Cables rise through the middle of a robot's turning waist. This part covers them where they come out and keeps dust and splashes from running down inside. Datum: the waist axis at the turret's seat face, with y toward the waist motor.

- On the axis a pipe, 49.9 mm across, rises 16 mm. Its O-ring lies 6 mm up.
- The seat is a strip 26 mm deep, centred 84 mm behind the axis, with M6 threads at y = −8 and 18 mm.
- An iron wall stands at y = −36 mm, the motor at y = 48 mm, and an iron housing 44 mm ahead of the axis.
- A 21 mm cable bundle runs straight up to a clamp centred 168 mm above the seat, then bends over and leaves to the rear.
- The clamp sits on an arm of a flat plate. Fitters close it outside, then slide it in from the rear, through an opening that this plate and a gasket close.

Yearly need: 200.

The shape is a deep box, open to the rear, with a seat, a bore and threads. Sand-cast A356 gives all of it in one piece at 200 a year, with 5 mm walls and no seams to seal.

The room sets the width: 78 mm, centred at y = 5 mm. That leaves 2 mm to the wall and 4 mm to the motor at the rim, and the 1.5° draft adds to both further in. The hood reaches 36 mm ahead of the axis, 8 mm short of the housing. At 228 mm tall it leaves about 50 mm above the clamp for the bundle to bend over.

The floor is 10 mm thick, so the O-ring at 6 mm lies fully inside its 50 mm H7 bore. The bore's mouth has a lead-in at 20° to the axis, 1.5 mm deep, with its inner edge rounded to 1 mm. A plain 0.6 mm chamfer at 45° would be over twice as steep as the usual 15 to 20°, and could shave the rubber as the hood is lowered. The pipe holds the front of the hood, and two M6 screws hold the rear, where the floor is milled to 8 mm under their heads.

The rim is faced for the gasket and has six M4 threads in bosses.

CAD program (build123d, mm):

```python
"""Cable hood. The rim lies on z = 0 and looks to the rear: z runs forward, y up from the seat face, x toward the waist motor.
The origin lies 97 mm behind the waist axis and 5 mm toward the motor. Only HOOD_SEAT and HOOD_RIM are places on the robot: x forward and y toward the motor from the waist axis, z up from the robot's foot."""

import functools
import math
from typing import NamedTuple
from build123d import *

STOCK = 3  # machining stock on castings
O_LEAD_L, O_LEAD_ANGLE, O_LEAD_R = 1.5, 20, 1  # lead-in of the O-ring's bore: depth, degrees to the axis, radius of its inner edge
PORT_D = 9.73
PITCH = {PORT_D: 0.907, 3: 0.5, 4: 0.7, 5: 0.8, 6: 1, 8: 1.25, 10: 1.5, 12: 1.75, 16: 2, 32: 1.5}
CLEARANCE = {3: 3.4, 4: 4.5, 5: 5.5, 6: 6.6, 8: 9, 10: 11, 12: 13.5, 16: 17.5}
HEAD = {3: 5.5, 4: 7, 5: 8.5, 6: 10, 8: 13, 10: 16, 12: 18, 16: 24}  # ISO 4762
UP, DOWN = (Align.CENTER, Align.CENTER, Align.MIN), (Align.CENTER, Align.CENTER, Align.MAX)
WAYS = {"+X": (1, 0, 0), "-X": (-1, 0, 0), "+Y": (0, 1, 0), "-Y": (0, -1, 0), "+Z": (0, 0, 1), "-Z": (0, 0, -1)}


class Bolts(NamedTuple):
    """A pattern of socket cap screws, class 12.9, set with medium threadlocker: places, thread, length, thickness under the head, depth of the counterbore."""
    at: list
    m: int
    length: int
    grip: float
    sunk: float = 0


class Holes(NamedTuple):
    """Holes into the face `on`; kind is drill, tap or ream."""
    on: Plane
    at: list
    d: float
    depth: float
    kind: str = "drill"
    through: bool = False
    head: float = 0
    sunk: float = 0

    @property
    def drilled(self):
        return self.depth + (0 if self.through or self.kind == "drill" else 3 * PITCH[self.d] if self.kind == "tap" else 1)

    @property
    def core(self):
        return {"drill": self.d, "ream": round(self.d - 0.2, 1), "tap": self.d - PITCH.get(self.d, 0)}[self.kind]


class Bore(NamedTuple):
    """A stepped bore into the face `on`: (diameter, depth, lead-in) for each step; a step with a lead-in is an H7 seat."""
    on: Plane
    steps: list


class Flat(NamedTuple):
    """A machined face on a casting, cleared to `rise` above it; with a corner radius it is a pocket."""
    on: Plane
    w: float
    h: float
    rise: float
    r: float = 0


def facing(way, x=0, y=0, z=0):
    return Plane((x, y, z), x_dir=(0, 1, 0) if way[1] == "X" else (1, 0, 0), z_dir=WAYS[way])


def polar(r, angle, about=(0, 0)):
    return about[0] + r * math.cos(math.radians(angle)), about[1] + r * math.sin(math.radians(angle))


def corners(w, h):
    return [(-w / 2, -h / 2), (w / 2, -h / 2), (w / 2, h / 2), (-w / 2, h / 2)]


def tapped(on, bolts, through=0):
    return Holes(on, bolts.at, bolts.m, through or math.ceil(bolts.length - bolts.grip + 1.5 * PITCH[bolts.m]), "tap", bool(through))


def cleared(on, bolts, depth=0):
    return Holes(on, bolts.at, CLEARANCE[bolts.m], depth or bolts.grip + bolts.sunk, "drill", True, HEAD[bolts.m] + 1, bolts.sunk)


def cut_holes(patterns):
    for h in patterns:
        with Locations(h.on), Locations(*h.at):
            lift = 0.2 * h.through
            with Locations((0, 0, 0.2)):
                Cylinder(h.d / 2, h.depth + 0.2 + lift, align=DOWN, mode=Mode.SUBTRACT)
            if h.drilled > h.depth:
                Cylinder(h.core / 2, h.drilled, align=DOWN, mode=Mode.SUBTRACT)
            if h.sunk:
                with Locations((0, 0, -h.sunk)):
                    Cylinder(h.head / 2, h.sunk + 0.2, align=UP, mode=Mode.SUBTRACT)


def revolved(points, on=Plane.XY, mode=Mode.ADD):
    """Revolves an outline of (r, z) or (r, z, corner radius) about the normal of `on`."""
    section = Plane(on.origin, x_dir=on.x_dir, z_dir=-on.y_dir) * outline(points).face()
    return add(Solid.revolve(section, 360, Axis(on.origin, on.z_dir)), mode=mode)


def outline(points):
    """A polygon of (x, y) or (x, y, corner radius), facing +z."""
    if sum(a[0] * b[1] - b[0] * a[1] for a, b in zip(points, [*points[1:], points[0]])) < 0:
        points = points[::-1]
    with BuildSketch(mode=Mode.PRIVATE) as sketch:
        Polygon(*[p[:2] for p in points], align=None)
        for p in points:
            if len(p) > 2:
                fillet(sketch.vertices().sort_by_distance((*p[:2], 0))[0], p[2])
    return sketch.sketch


def oblong(x0, x1, y0, y1, r):
    return [(x0, y0, r), (x1, y0, r), (x1, y1, r), (x0, y1, r)]


def lobes(a, ra, b, rb):
    """Two circles and their common tangents."""
    way = math.degrees(math.atan2(b[1] - a[1], b[0] - a[0]))
    side = math.degrees(math.acos((ra - rb) / math.dist(a, b)))
    with BuildSketch(mode=Mode.PRIVATE) as sketch:
        with BuildLine():
            first = ThreePointArc(polar(ra, way + side, a), polar(ra, way + 180, a), polar(ra, way - side, a))
            second = ThreePointArc(polar(rb, way - side, b), polar(rb, way, b), polar(rb, way + side, b))
            Line(first @ 1, second @ 0)
            Line(second @ 1, first @ 0)
        make_face()
    return sketch.sketch


def raised(sketch, on, height, taper=0, mode=Mode.ADD):
    """Extrudes a sketch from a plane; a taper narrows it as it goes."""
    face = on * sketch.face()
    return extrude(face if height > 0 else -face, abs(height), taper=taper, mode=mode)


def cut_bores(bores):
    for bore in bores:
        points, top = [(0, 0.2), (bore.steps[0][0] / 2 + bore.steps[0][2], 0.2)], 0
        for d, depth, lead in bore.steps:
            points += [(d / 2 + lead, -top), (d / 2, -top - lead)] if lead else [(d / 2, -top)]
            points.append((d / 2, -depth))
            top = depth
        revolved([*points, (0, -top)], bore.on, Mode.SUBTRACT)


def cut_flats(flats):
    for f in flats:
        raised(outline([(*p, f.r) if f.r else p for p in corners(f.w, f.h)]), f.on, f.rise, mode=Mode.SUBTRACT)


GASKET_SET = 1.2
HOOD_SEAT, HOOD_BOLTS = facing("+Z", -84, 5, 388), Bolts([(0, -13), (0, 13)], 6, 20, 8)
CABLE_HOOD_W, CABLE_HOOD_H, CABLE_HOOD_L, CABLE_HOOD_R, CABLE_HOOD_WALL, CABLE_HOOD_FLOOR = 78, 228, 133, 45, 5, 10
HOOD_RIM = facing("+X", *(HOOD_SEAT.origin - Vector(13, 0, 0)))
HOOD_AXIS = facing("-Y", -HOOD_RIM.origin.Y, 0, -HOOD_RIM.origin.X)
STANDPIPE_SPIGOT = 50
GLAND_PLATE_T, GLAND_LUG_R = 5, 6
GLAND_PLATE_BOLTS = Bolts([(x, y) for x in (-32, 32) for y in (7, CABLE_HOOD_H / 2, CABLE_HOOD_H - 7)], 4, 14, GLAND_PLATE_T + GASKET_SET)
GLAND_SEAT = Plane((0, 0, 0), x_dir=(-1, 0, 0), z_dir=(0, 0, -1))
CABLE_HOOD_FLATS = [Flat(facing("-Z", 0, CABLE_HOOD_H / 2 - STOCK), CABLE_HOOD_W + 6, CABLE_HOOD_H + 12, STOCK + 1), Flat(facing("-Z", 0, HOOD_BOLTS.grip + 10, 24), 52, 20, 24 + STOCK, 7),
                    Flat(facing("-Y", z=CABLE_HOOD_L / 2), CABLE_HOOD_W + 6, CABLE_HOOD_L + 10, 2 * STOCK + 1)]
CABLE_HOOD_BORES = [Bore(HOOD_AXIS, [(STANDPIPE_SPIGOT, 18, 0)])]  # H7 too; the O-ring's lead-in is cut after it
CABLE_HOOD_HOLES = [tapped(GLAND_SEAT, GLAND_PLATE_BOLTS), cleared(facing("-Y", z=HOOD_SEAT.origin.X - HOOD_RIM.origin.X), HOOD_BOLTS._replace(at=[(y, x) for x, y in HOOD_BOLTS.at]))]


@functools.cache
def cable_hood_skin(wall=0):
    with BuildPart() as skin:
        side, low, floor = CABLE_HOOD_W / 2 - wall, -STOCK - bool(wall), CABLE_HOOD_FLOOR if wall else -2 * STOCK
        raised(outline([p[:2] for p in oblong(-side, side, floor, CABLE_HOOD_H - wall, 0)]), Plane.XY.offset(low), CABLE_HOOD_L - wall - low, 1.5)
        for k, r in ((0, 12), (-1, CABLE_HOOD_R)):
            fillet(skin.edges().group_by(Axis.Z)[-1].sort_by(Axis.Y)[k], r - wall)
        fillet([e for e in skin.edges() if abs(e.center().X) > 1 and e.center().Z > 0], 9 - wall)
        if wall:
            for x, y in GLAND_PLATE_BOLTS.at:
                raised(lobes((x, y), GLAND_LUG_R, (1.3 * x, y), 2 * GLAND_LUG_R), Plane.XY.offset(low), 20, mode=Mode.SUBTRACT)
    return skin.part


skin = cable_hood_skin()
room = cable_hood_skin(CABLE_HOOD_WALL)
flats = CABLE_HOOD_FLATS
bores = CABLE_HOOD_BORES
holes = CABLE_HOOD_HOLES

with BuildPart() as piece:
    add(skin)
    if room:
        add(room, mode=Mode.SUBTRACT)
    cut_flats(flats)
    cut_bores(bores)
    r = STANDPIPE_SPIGOT / 2
    mouth = r + O_LEAD_L * math.tan(math.radians(O_LEAD_ANGLE))
    revolved([(0, 0.2), (mouth, 0.2), (mouth, 0), (r, -O_LEAD_L, O_LEAD_R), (r, -O_LEAD_L - 1), (0, -O_LEAD_L - 1)], HOOD_AXIS, Mode.SUBTRACT)  # the O-ring's lead-in
    cut_holes(holes)

result = piece.part
```
